- Locks a plastic gear to the wheel axle of a small robot.
- Gear: has a hexagon pocket, 10.1 mm across flats and 2.7 deep. One wall of the pocket has a gap 3.6 mm wide, in line with a flat of the axle.
- Axle: steel hexagon, 3 mm across flats, 3.46 over its corners.
- Along the axle there are 5.2 mm from the pocket's floor to the flange of the next bearing, which stands still.
- Torque: up to 0.16 N m, either way, if the wheel is held fast.
- The gear must come off again for service.
- Two a year.

The pocket asks for a hexagon, so I start from 10 mm brass hexagon bar and only face, chamfer, bore, cross-drill and tap it. Brass cuts cleanly and holds a small thread far better than the gear's plastic would.

The hub is 5 mm long, which leaves 0.2 to the bearing's flange. The bore is a plain 3.6, wide enough for the axle's corners, so no hexagon has to be broached.

An M3 set screw goes in through one flat, 2.5 from the end, and presses on a flat of the axle. There are 3.2 mm of thread between bore and flat, about one diameter. If the screw took all 0.16 N m alone, the edge of the axle's flat, 0.87 mm off centre, would push back on it with about 185 N, which that thread holds. A 4 mm screw stands 0.5 proud, so the hub enters the pocket only with the screw at the gap.

The model, in CadQuery:

```python
"""Gear hub."""

import math
import cadquery as cq

LEAD_IN = 0.3
HUB_FLATS, HUB_L, HUB_BORE, HUB_SCREW_AT = 10, 5, 3.6, 2.5  # one diameter of thread for the set screw
HUB_FACE_D, HUB_CHAMFER = 9.8, 0.5
SET_SCREW_D = 3

corner = HUB_FLATS / math.sqrt(3)
face, bore = HUB_FACE_D / 2, HUB_BORE / 2
turned = (
    cq.Workplane("XZ")
    .polyline([
        (bore + LEAD_IN, 0),
        (face, 0),
        (face + 1, HUB_CHAMFER),
        (face + 1, HUB_L - HUB_CHAMFER),
        (face, HUB_L),
        (bore + LEAD_IN, HUB_L),
        (bore, HUB_L - LEAD_IN),
        (bore, LEAD_IN),
    ])
    .close()
    .revolve(360, (0, 0, 0), (0, 1, 0))
)
set_screw = (
    cq.Workplane("XZ", origin=(0, 0, HUB_SCREW_AT))
    .circle(SET_SCREW_D / 2)
    .extrude(-HUB_FLATS)
)
hub = (
    cq.Workplane("XY")
    .polygon(6, 2 * corner)
    .extrude(HUB_L)
    .intersect(turned)
    .cut(set_screw)
)

result = hub
```
